Six 15 mm hardened balls hold a robot tool changer shut by pressing outward under this ring, which must turn their radial push into an axial pull of up to 14.4 kN. With depths from the mating face, the ring sits in an aluminium body's bore of 116 mm, 14.65 mm deep, with 22 mm of aluminium behind it; a 75.4 mm nose passes through it, the ball centres lie 12 mm deep, meet the ring at a radius of 34.8 mm, may move out to 35.6 mm as parts wear, and draw back until the balls lie within a radius of 36.2 mm. Six M8 x 20 screws come through the aluminium from behind, where their heads seat 12 mm deep in counterbores, and reach 10 mm into the ring; they stand evenly on a 103 mm circle, the first at 50°, counted anticlockwise from +x as seen from the mating face. Three dowel holes in the aluminium, of 8, 10 and 8.5 mm at 87.5°, 200° and 270° on the same circle, must run on through the ring. The ring must not stand above the face, it sees coolant mist, and 1,200 are made a year.

A ball carries 14.4 / 6 = 2.4 kN axially, which presses a small spot with over 5 GPa. Only a fully hard steel stands that, so the ring is 100Cr6 with its bore induction hardened to 60 HRC, ground, and given 3 µm of chrome against rust.

The working face is a 45° ramp from the 75.7 mm lip out to 87.2 mm. At 45° the axial pull equals the radial push before friction. The balls touch it at a radius of about 40 mm, near mid-ramp, which leaves room for wear. The lip clears the nose by 0.15 mm all round, and a 2.1 mm chamfer leads the nose in.

Six M8 threads, 12 mm deep from the back, hold the ring down. They lie outside the hardened zone and stay tough. At 14.5 mm thick it rests 0.15 mm below the face. Three plain holes also pass through.

The part in build123d (millimetres):

```python
"""Locking race. z = 0 is its front, SINK below the mating face from which BALL_Z counts; its back lies toward -z."""

from functools import cache
from math import cos, radians, sin, sqrt, tan
from build123d import *

SINK = 0.15  # the ring lies so far below the mating face, so that the bodies meet
MOUTH = 0.3  # chamfer at small holes
LEAD = 1  # lead-in of pilots, press fits and threads
DRILL_POINT = 140
M8 = (8, 1.25, 6.8)
BALL_D = 15
BALL_R, BALL_Z = 35.6, -12  # centre, fully out
CAM_TAPER = 8
TAKE_UP = 0.2  # the balls' play in their bores and the give of the contacts when clamped
RACE_D, RACE_T, RACE_BORE, RACE_CHAMFER, RACE_ROOM_D = 116, 14.5, 75.7, 2.1, 87.2
RACE_HOLE_R, RACE_SCREW_ANGLE, RACE_SCREW_COUNT = 51.5, 50, 6
RACE_DOWEL_HOLES = [(87.5, 8), (200, 10), (270, 8.5)]  # angle, diameter
RACE_THREAD_L = 12
SPARE_STROKE = 4  # left when a tool is clamped, for tolerance and wear
FIT = 0.04
TAPER = tan(radians(CAM_TAPER))
MEETING_STROKE = SPARE_STROKE + TAKE_UP / TAPER  # where centred, unloaded balls meet the ramp with the faces closed
RAMP = BALL_R - MEETING_STROKE * TAPER + BALL_Z + SINK + BALL_D / sqrt(2)  # r + z all along the race's 45 degree ramp


def polar(r, angle):
    return r * cos(radians(angle)), r * sin(radians(angle))


def ring_of(r, count, start=0):
    return [polar(r, start + k * 360 / count) for k in range(count)]


def from_below(points, z=0):
    return [Plane((x, y, z), z_dir=(0, 0, -1)) for x, y in points]


def from_above(points, z=0):
    return [Plane.XY.offset(z).shift_origin((x, y, z)) for x, y in points]


def section(points, rounds=()):
    """Half section through the axis from (r, z) corners; rounds lists (corner, radius)."""
    with BuildSketch(Plane.XZ) as half:
        with BuildLine():
            Polyline(*points, close=True)
        make_face()
        for corner, radius in rounds:
            fillet(half.vertices().sort_by_distance((*corner, 0))[0], radius)
    return half.sketch


def hole(*steps, mouth=MOUTH, point=False):
    """A stepped hole down from z = 0: (diameter, depth) steps, a chamfered mouth and perhaps the drill's point."""
    r = steps[0][0] / 2
    corners, top = [(0, 0), (r + mouth, 0)] if mouth else [(0, 0)], -mouth
    for d, depth in steps:
        corners += [(d / 2, top), (d / 2, -depth)]
        top = -depth
    corners.append((0, top - point * steps[-1][0] / 2 / tan(radians(DRILL_POINT / 2))))
    with BuildPart() as cutter:
        revolve(section(corners), Axis.Z)
    return cutter.part


def cut(cutter, planes):
    with Locations(*planes):
        add(cutter, mode=Mode.SUBTRACT)


RACE_SCREWS = ring_of(RACE_HOLE_R, RACE_SCREW_COUNT, RACE_SCREW_ANGLE)


@cache
def make_race():
    lip, room, rim = RACE_BORE / 2, RACE_ROOM_D / 2, (RACE_D - FIT) / 2
    with BuildPart() as race:
        revolve(section([
            (lip + RACE_CHAMFER, 0), (lip, -RACE_CHAMFER), (lip, RAMP - lip), (room, RAMP - room), (room, MOUTH - RACE_T), (room + MOUTH, -RACE_T),
            (rim - LEAD, -RACE_T), (rim, LEAD - RACE_T), (rim, -MOUTH), (rim - MOUTH, 0),
        ]), Axis.Z)
        cut(hole((M8[0], RACE_THREAD_L), (M8[2], RACE_T)), from_below(RACE_SCREWS, -RACE_T))
        cut(hole((M8[2], LEAD)), from_above(RACE_SCREWS))
        for angle, d in RACE_DOWEL_HOLES:
            cut(hole((d, RACE_T)), from_below([polar(RACE_HOLE_R, angle)], -RACE_T))
            cut(hole((d, LEAD)), from_above([polar(RACE_HOLE_R, angle)]))
    return race.part


result = make_race()
```
